On each wheel axle of our crawler a gap is left between the outer bearing and the side plate. Something must fill it, so that the plate's screw clamps the bearings' inner rings.

The axle is 7.98 mm across. From the body wall's face, the inner ring ends at 23.8 mm, the side plate begins at 25.5 mm, and the axle itself stops at 25.3 mm. The inner ring's shoulder is 10.6 mm across; the seal and outer ring beyond it turn and must not be touched. An M5 screw through the plate pulls the stack together. The plate is 5052-H32 aluminium; the screw's hole in it is 5.5 mm across, and at the two tension idlers it is a slot 5.5 mm wide.

Ten per machine make 2,000 a year. They are slipped on by hand in a dusty, damp machine's rebuild, so either way round must work.

A plain ring, 1.7 mm long, fills the gap from 23.8 to 25.5 mm. Since the axle stops 0.2 mm short of the plate, the screw's force goes through the ring into the inner rings.

The outside is 10.5 mm, just under the inner ring's shoulder, so it clamps the ring fully and stays off the seal. The bore is 8.1 mm and slips over the axle by hand.

It carries the clamp force of an M5 screw. Its section is about 35 mm², but the chamfers leave only 23 mm² of the front face, and beside an idler's slot only 14 mm² of that bears on the plate. Tightened to 2 N m, the screw pulls with about 2 kN, which makes at most 145 MPa. Stainless 303 takes that without creeping, and it resists damp. The aluminium plate takes it too, but it yields at about 195 MPa, and a stainless M5 screw at its full 4.5 kN would press on it with 320 MPa. So the torque must be held to 2 N m.

At 2,000 a year it should take one chucking: drill, turn, part off. Only the front edges get a 0.2 mm chamfer, because the back is finished by the parting tool. Both faces are flat and square, so it fits either way round.

The model, in OpenSCAD:

```openscad
// Axle spacer.
//
// z = 0 is the ring's back face, which lies 23.8 mm from the body wall's face once fitted.
// track_x, wheel_in and plate_in are measured from the machine's middle, 50 mm inside the wall's face.

$fn = 96;

track_x = 62.5;
wheel_w = 24;
wheel_in = track_x - wheel_w / 2;
axle_d = 8;
axle_collar_d = 10.5;
bearing_recess = 0.7;
plate_in = 75.5;

// A ring that is finished as it is parted off, so only its front has chamfers.
module parted_ring(bore, outside, length, edge = 0.2) {
    rotate_extrude()
        polygon([
            [bore / 2, 0],
            [outside / 2, 0],
            [outside / 2, length - edge],
            [outside / 2 - edge, length],
            [bore / 2 + edge, length],
            [bore / 2, length - edge]
        ]);
}

spacer_l = plate_in - (wheel_in + wheel_w - bearing_recess);

parted_ring(axle_d + 0.1, axle_collar_d, spacer_l);
```
